Behind locked doors, a 457 mm engine fan needs a guard on its engine side that stops a hand and lets the cooling air through; it goes on after fan and belt pulley are in place, as two equal halves from left and right, 2,400 halves a year. Measured from the fan's axis, it bolts to a ring flange of 240 mm inner and 266 mm outer radius with M6 bolts at 255 mm radius, 45° either side of horizontal, and surrounds a turning 64 mm hub that carries a 137 mm pulley further out. The fan comes within 10 mm of the flange's face on one side and the crank pulley's nut within 12 mm on the other, both rocking with the engine, and each half takes a welded 5 mm wire rim at 238 mm radius and a 5 mm wide stiffening bar upright at 46.5 mm from the axis.

With 10 mm on one side and 12 on the other, the guard has to be thin and flat. I cut each half by laser from 2 mm DC01 and powder-coat it with its rim and bar.

The mesh is diamonds with 20.5 mm sides at a 23 mm pitch, so (20.5/23)² = 79% of it is open. That stops a hand but not a finger, and while the fan runs the locked doors are the real barrier.

The eye has a 44 mm radius and clears the hub by 12 mm for the engine's rocking. The pulley couldn't pass through it, which is why the guard is split.

Some places stay uncut. A band of about 12 mm stiffens the free edge along the split, a 5 mm strip beside the eye takes the bar, and a border takes the wire rim. Two 5 mm spokes run out to ears with 7 mm holes for the bolts.

The part in build123d (millimetres):

```python
"""Fan guard."""

from build123d import *

X, Y, Z = Vector(1, 0, 0), Vector(0, 1, 0), Vector(0, 0, 1)
STANDING = (Align.CENTER, Align.CENTER, Align.MIN)
CUT = Mode.SUBTRACT
CLEAR = {4: 4.5, 5: 5.5, 6: 7, 8: 9, 10: 11, 12: 13.5, 16: 18}
SKIN = 2
CRANK_Z = 900
PULLEYS = {"crank": (0, 0, 75), "fan": (0, 230, 65), "charging": (-205, 170, 35)}  # y, z, pitch radius
FAN_Z = CRANK_Z + PULLEYS["fan"][1]
SHROUD_X = 250
RING_L = 48
RING_RIM = 532
MESH_PITCH, MESH_HOLE, MESH_SLANT = 23, 20.5, 30  # along the strands
GUARD_R = 238
GUARD_WIRE = 5
GUARD_EYE = 44
GUARD_BAND = 12
GUARD_RIB_Y = 46.5


def seat(at, out, along=None):
    """A place whose z points along out, and whose x along along."""
    return Plane(origin=at, x_dir=along, z_dir=out).location


def ring_of(place, circle, count, start=0):
    return [place * Rot(0, 0, start + 360 * k / count) * Pos(circle / 2, 0, 0) for k in range(count)]


SHROUD = seat((SHROUD_X, 0, FAN_Z), X, Y)
GUARDS = [SHROUD * Pos(0, 0, RING_L + SKIN) * Rot(0, 0, a) for a in (180, 0)]
GUARD_PILLAR, *GUARD_BOLTS = ring_of(GUARDS[1], RING_RIM - 22, 4, 225)


def rect(x0, x1, y0, y1):
    """An outline whose edges 0 to 3 are bottom, right, top and left."""
    return [(x0, y0), (x1, y0), (x1, y1), (x0, y1)]


def centred(w, h):
    return rect(-w / 2, w / 2, -h / 2, h / 2)


def holes(place, fasteners, d, depth=12):
    """Holes in the piece that stands at place, under the fasteners' heads."""
    with Locations(*[place.inverse() * p * Pos(0, 0, -depth) for p in fasteners]):
        Cylinder(d / 2, depth, align=STANDING, mode=CUT)


slant = X.rotate(Axis.Z, -MESH_SLANT)
spots = [(slant * (a + 0.83) + Y * b) * MESH_PITCH for a in range(12) for b in range(-10, 13)]
with BuildSketch(mode=Mode.PRIVATE) as meshes:
    with Locations(*[p for p in spots if p.length < GUARD_R]):
        Polygon(*[slant * a + Y * b for a, b in centred(MESH_HOLE, MESH_HOLE)], align=None)
    Circle(GUARD_R - 3, mode=Mode.INTERSECT)
    Circle(GUARD_EYE + GUARD_WIRE, mode=CUT)
    Rectangle(2 * GUARD_BAND, 2 * GUARD_R, mode=CUT)
    with Locations((GUARD_RIB_Y, 0)):
        Rectangle(GUARD_WIRE, 2 * GUARD_R, mode=CUT)
    with PolarLocations(GUARD_R / 2, 2, -45, 180):  # spokes
        Rectangle(GUARD_R, GUARD_WIRE, mode=CUT)
with BuildPart() as part:
    with BuildSketch():
        Circle(GUARD_R + GUARD_WIRE)
        with PolarLocations(RING_RIM / 2 - 25, 2, -45, 180):  # ears
            SlotOverall(50, 22)
        Circle(GUARD_EYE, mode=CUT)
        split(bisect_by=Plane.YZ.offset(0.5))
        add([mesh for mesh in meshes.faces() if mesh.area > 80], mode=CUT)
    extrude(amount=SKIN, dir=-Z)
    holes(GUARDS[1], GUARD_BOLTS, CLEAR[6])

result = part.part
```
